This part is the fixed outer stop for the long edge of a cabinet's side pane. It belongs to a welded steel side frame.

Measure from the post face that the pane's edge looks at. The pane is 3 mm thick and its edge stands 3 mm from that face. A rubber channel wraps the edge and reaches 11 mm from the face; it should not show from outside. The channel presses on the lip's inner side through a soft fin. The pane's weight rests elsewhere.

The lip's outer side sits 4 mm behind the frame's outside face. Rails close the opening above and below, 1595 mm apart. Indoor use, 4,000 a year.

A soft fin is all that pushes on this piece, so it can be thin. It does have to be straight and weld to a steel post. S235 flat bar, 12 × 1.5 mm, does that with no folding.

The 12 mm width comes from the rubber: the channel ends 11 mm from the post, so the lip hides it with 1 mm over. It also laps the glass by 9 mm, since the pane's edge stands 3 mm off.

I saw the bar to 1594 mm, 1 mm less than the opening, so that it drops between the rails without filing. It has no holes. Short stitch welds fix it to the post, and it is powder coated with the frame, before any rubber or glass goes in.

CAD program (OpenSCAD, mm):

```openscad
// Long lip, upright along Z. The origin is the bar's middle, so the post face lies 6 mm from it along Y; either long edge may go on the post.

$fn = 96;

HEIGHT = 1860;
TOP_H = 15;
RAIL = 40;
LEG_H = 170;
CUT_SHORT = 1;
Z_TOP = HEIGHT - TOP_H;
Z_SILL = LEG_H + RAIL;
Z_HEAD = Z_TOP - RAIL;
OPENING = Z_HEAD - Z_SILL;
LIP = 12;
LIP_T = 1.5;
w = LIP_T;
h = LIP;
t = OPENING - CUT_SHORT;

cube([w, h, t], center = true);
```
